An M4 bolt, 50 mm long, passes across an aluminium tube of 40 mm outside diameter and 2 mm wall, and clamps it on to a plug inside. Its head, 7 mm across, and its 5 mm high lock nut have to be tightened on the round tube without denting it, and this piece goes under each of them. The tube's holes are 4.2 mm, and their axis lies 8 mm from the tube's end, which butts on a 44 mm collar of the plug. The joint holds an aircraft's motor in the open air, with vibration. Each aircraft takes two, so 240 are needed a year.

A flat 7 mm head on a 40 mm tube touches only along a line; at the head's edge the tube has already dropped 0.3 mm. The washer is therefore flat on top and hollowed below to a 40.04 mm cylinder, so it seats over its whole underside.

At 16 mm across with a 4.5 mm bore, it spreads the clamping force over about 185 mm², more than seven times what the head alone covers. It can't be wider: along the tube its edge just reaches the plug's collar, and the bore's play of 0.25 mm all round the bolt lets it sit clear.

The bolt sets the thickness: 50 - 40 - 5 leaves 5 mm for two washers. At 2 mm over the crown, 1 mm of thread still stands out of the nut. Round the tube the washer grows to 3.3 mm where its chamfer begins, so it is stiff where it overhangs the head there. Along the tube it overhangs just as far at only 2 mm, and presses less towards those two edges.

It is turned from 6061-T6 bar with a 0.8 mm chamfer, then the hollow is milled. Black anodising protects it outdoors.

CAD program (build123d, mm):

```python
"""Saddle washer."""

from build123d import *

PYLON = (40, 36)
PYLON_BOLT_HOLE = 4.2
CUT = Mode.SUBTRACT
STANDING = (Align.CENTER, Align.CENTER, Align.MIN)
X = Vector(1, 0, 0)


def at(point, way, x=None):
    """The place at a point whose z points that way."""
    return Location(Plane(point, x_dir=x, z_dir=way))


def pillar(d, start, way, length, mode=Mode.ADD):
    with Locations(at(start, way)):
        Cylinder(d / 2, length, align=STANDING, mode=mode)


def turned(*profile):
    """A solid of revolution about z from its (diameter, z) outline."""
    with BuildPart() as part:
        with BuildSketch(Plane.XZ):
            Polygon(*[(d / 2, z) for d, z in profile], align=None)
        revolve()
    return part.part


SADDLE = (16, 2)

with BuildPart() as washer:
    add(turned((PYLON_BOLT_HOLE + 0.3, -5), (SADDLE[0], -5), (SADDLE[0], -0.8), (SADDLE[0] - 1.6, 0), (PYLON_BOLT_HOLE + 0.3, 0)))
    pillar(PYLON[0] + 0.04, (-20, 0, -SADDLE[1] - PYLON[0] / 2), X, 40, CUT)

result = washer.part
```
